Hold down a starter battery on an off-road carrier: 12 a year.

The battery weighs 9.5 kg and is 187 mm long, 127 mm wide and 203 mm high. It stands in a tray that stops it lengthwise. Two upright M8 rods rise from the tray at the middle of its length, 68 mm to each side of its centre, and end above its top. Your piece lies across the top and is drawn down by a nut on each rod.

The terminals are on top, 66 mm to each side of the middle along the length, and their clamps come to within 52 mm of the middle. Keep well away from them. Count on 3 g upward on rough ground, about 280 N. The battery has to come out with one spanner.

A flat bar across the battery does the job, with a hole at each end for a rod. It is laser-cut from S235, 26 mm wide and 162 mm long, with round ends and 9 mm holes 136 mm apart.

The thickness follows from the bounce. If all 280 N met the strap in the middle, it would bend by 280 x 136 / 4 = 9.5 N m. At 4 mm thick that is 137 MPa, well within S235. At 3 mm it would be 244 MPa, above the steel's yield point of 235 MPa.

Being 26 mm wide, it keeps 39 mm from the nearest terminal clamp. It is painted, but the distance is what prevents a short circuit.

Two nuts release the strap.

CAD program (build123d, mm):

```python
"""Battery strap."""

import math
from build123d import *

Z = Vector(0, 0, 1)
CLEAR = {6: 6.6, 8: 9, 10: 11, 12: 13.5}
THIN = 4
BATTERY_RODS = (-68, 68)


def at(origin, z=Z, x=None):
    """The place whose own z, and x, point these ways."""
    return Plane(origin, x_dir=x, z_dir=z).location


def rod(start, end, d, mode=Mode.ADD):
    run = Vector(end) - Vector(start)
    with Locations(at(start, run)):
        Cylinder(d / 2, run.length, align=(Align.CENTER, Align.CENTER, Align.MIN), mode=mode)


def tap_drill(d, pitch):
    """The stock drill for a thread."""
    return round(d - pitch, 1) if d - pitch <= 13 else math.ceil(2 * (d - pitch)) / 2


def drill(holes):
    for hole in holes:
        start, way = Vector(hole.at), Vector(hole.along)
        rod(start, start + way * hole.depth, hole.d, Mode.SUBTRACT)
        if hole.blind:
            core = tap_drill(hole.d, hole.pitch) if hole.pitch else hole.d
            floor = start + way * (hole.depth + 3 * hole.pitch)
            rod(start, floor, core, Mode.SUBTRACT)
            add(Solid.make_cone(core / 2, 0, 0.3 * core, Plane(floor, z_dir=way)), mode=Mode.SUBTRACT)


def plate(outline, thickness, holes=()):
    with BuildPart() as piece:
        extrude(outline.sketch, amount=thickness, dir=Z)
        drill(holes)
    return piece.part


def cut_circles(points, d):
    with Locations(*points):
        Circle(d / 2, mode=Mode.SUBTRACT)


with BuildSketch() as outline:
    SlotOverall(2 * BATTERY_RODS[1] + 26, 26, rotation=90)
    cut_circles([(0, y) for y in BATTERY_RODS], CLEAR[8])

result = plate(outline, THIN)
```
